This part turns crop liquid into even drops under a small drone. It spins level at up to 6,000 rpm, and the drops must leave all round its edge. Datum: its underside and the spin axis. An aluminium hub, 23.5 across, stands on it 2 mm up, with a 9 mm pilot reaching down and three M3 threads on a 16.6 circle, screwed from below. Liquid, up to 1 L/min, arrives from a fixed 5 mm nozzle that ends 4.5 mm up, 29.4 mm from the axis. Above, a fixed shield ends 10 mm up, and the spray must leave below that. The motor gives 0.08 N·m lasting. The liquids are herbicides and foliar feeds, from 0 to 45 °C. 400 a year.

Even drops need equal small streams, so the edge has 120 teeth, each fed by its own groove. Cutting those one by one would be slow, so the disc is moulded in glass-filled nylon.

At 136 mm across, throwing 1 L/min takes 0.0167 x 628 x 0.068² = 0.05 N·m, which leaves some of the motor's 0.08 for drag. The stress from spinning is about 2 MPa.

The nozzle ends inside a well of 34 mm radius and 5 mm depth. Liquid spreads round its wall, which leans out by 25°, and climbs over a rounded lip. V grooves, 1.4 mm wide and 0.5 deep, start at 40 mm radius and lead to the tips of the teeth.

The floor is 2 mm thick and the outer ring 1.6, near enough to cool evenly. The face lies 7 mm up, 3 below the shield. A 9.2 mm hole centres it on the hub. Well and grooves face one way, so the mould needs no slides.

The model, in build123d:

```python
"""Atomiser disc. The liquid falls into the well, which spreads it all round; each groove leads its share to a tooth, where it leaves as a thread of drops."""

import math
from build123d import *

M3_CLEAR = 3.4
DISC_D = 136
DISC_T = 2
DISC_RIM = 1.6
WELL_R, WELL_H, WELL_SLOPE = 34, 5, 25  # the disc's face lies 3 below the shield's wings
TEETH, TOOTH_H, GROOVE_R, GROOVE_W, GROOVE_H = 120, 1.5, 40, 1.4, 0.5
DISC_HUB_PCD = 16.6
DISC_PILOT = 9


def tan(degrees):
    return math.tan(math.radians(degrees))


def polar(r, degrees):
    return r * math.cos(math.radians(degrees)), r * math.sin(math.radians(degrees))


def ring_of(pcd, count=4, start=45):
    return [polar(pcd / 2, start + 360 * k / count) for k in range(count)]


def outline(points, radius=0):
    """A face from its corners, in either order, all rounded alike."""
    area = sum(a[0] * b[1] - a[1] * b[0] for a, b in zip(points, [*points[1:], points[0]]))
    with BuildSketch(mode=Mode.PRIVATE) as face:
        Polygon(*(points if area > 0 else points[::-1]), align=None)
        if radius:
            fillet(face.vertices(), radius)
    return face.sketch


DISC_FACE = DISC_T + WELL_H
WELL_OUT = WELL_R + DISC_T * tan(45 - WELL_SLOPE / 2)
DISC_UNDERSIDE = [(0, 0), (WELL_OUT, 0), (WELL_OUT + (DISC_FACE - DISC_RIM) * tan(WELL_SLOPE), DISC_FACE - DISC_RIM)]

lip = (WELL_R + WELL_H * tan(WELL_SLOPE), DISC_FACE)
with BuildPart() as disc:
    with BuildSketch(Plane.XZ) as half:
        add(outline([*DISC_UNDERSIDE, (DISC_D / 2 + 1, DISC_FACE - DISC_RIM), (DISC_D / 2 + 1, DISC_FACE), lip, (WELL_R, DISC_T), (0, DISC_T)]))
        fillet(half.vertices().sort_by_distance(lip)[0], DISC_T)
    revolve(axis=Axis.Z)
    teeth = outline([polar(DISC_D / 2 - TOOTH_H * (k % 2), 180 * k / TEETH) for k in range(2 * TEETH)])
    extrude(teeth, DISC_FACE + 1, both=True, mode=Mode.INTERSECT)
    groove = extrude(Plane.YZ.offset(GROOVE_R) * outline([(0, -GROOVE_H), (GROOVE_W, GROOVE_H), (-GROOVE_W, GROOVE_H)]), DISC_D / 2 - GROOVE_R + 1, dir=(1, 0, 0), mode=Mode.PRIVATE)
    add([Pos(0, 0, DISC_FACE) * Rot(0, 0, 360 * k / TEETH) * groove for k in range(TEETH)], mode=Mode.SUBTRACT)
    Hole(DISC_PILOT / 2 + 0.1)
    with Locations(*ring_of(DISC_HUB_PCD, 3, 60)):
        Hole(M3_CLEAR / 2)

result = disc.part
```
